Two tubular quartz heaters lie across a reflow oven's chamber and are slid in through holes in its side wall. A plate on the outside of each side wall then keeps them in. Sizes are from the point midway between the heaters, on the wall's outer face.
- Wall holes: 18 mm, 45 mm to either side.
- Heater ends: ceramic caps 17 mm across, stepping down to a neck of 11 mm that comes out through the plate. The step lies 0.8 mm inside the wall's outer face, and this end play must remain: the steel chamber widens by about 0.75 mm and the quartz hardly at all, so nothing may pull on the tubes.
- The plate carries the necks: about 0.5 N in all.
- M3 threads in the wall: 20 mm to either side.
- The opening in the surrounding insulation is 116 x 26 mm.
- A heater must be replaceable from the side.
- Stainless wall at about 200 °C. Two per oven, 6,000 a year.

Both heaters share one flat plate, so two screws between them are enough, and taking these out frees either heater once the wires are off.

The plate's holes are 11.5 mm. The 11 mm neck rests in them with 0.25 mm all round, while the 17 mm step can't pass: it overlaps the plate by 2.75 mm all round. Because the plate is flat and lies directly on the wall, the step keeps its 0.8 mm of play. Caps clamped fast to both walls would pull on the quartz as the chamber widens.

At 112 x 22 mm it covers the 18 mm wall holes with 2 mm to spare at the ends, top and bottom, and leaves 2 mm to the insulation all round.

The load is only 0.5 N, so 0.8 mm sheet is ample. I use stainless 304, which stays sound at 200 °C and expands with the stainless wall. Laser cutting gives the whole outline and all four holes in one step. The plate is symmetrical and fits either side of the oven.

The model, in CadQuery:

```python
"""Heater plate."""

import cadquery as cq

STEEL = 1.0
STAINLESS = 0.8
BEND = 2 * STEEL  # outer radius
CLEAR = {2: 2.4, 2.5: 2.9, 3: 3.4, 3.5: 4, 4: 4.5}
HEATER_PITCH = 90
NECK_D = 11
CAP_PLAY = 0.5
PLATE_L = 112
PLATE_H = 22
PLATE_PITCH = 40

result = (
    cq.Workplane("XY")
    .box(PLATE_L, PLATE_H, STAINLESS, centered=(True, True, False))
    .edges("|Z")
    .fillet(BEND)
    .faces(">Z")
    .workplane(origin=(0, 0, 0))
    .pushPoints([(-HEATER_PITCH / 2, 0), (HEATER_PITCH / 2, 0)])
    .hole(NECK_D + CAP_PLAY)
    .faces(">Z")
    .workplane(origin=(0, 0, 0))
    .pushPoints([(-PLATE_PITCH / 2, 0), (PLATE_PITCH / 2, 0)])
    .hole(CLEAR[3])
)
```
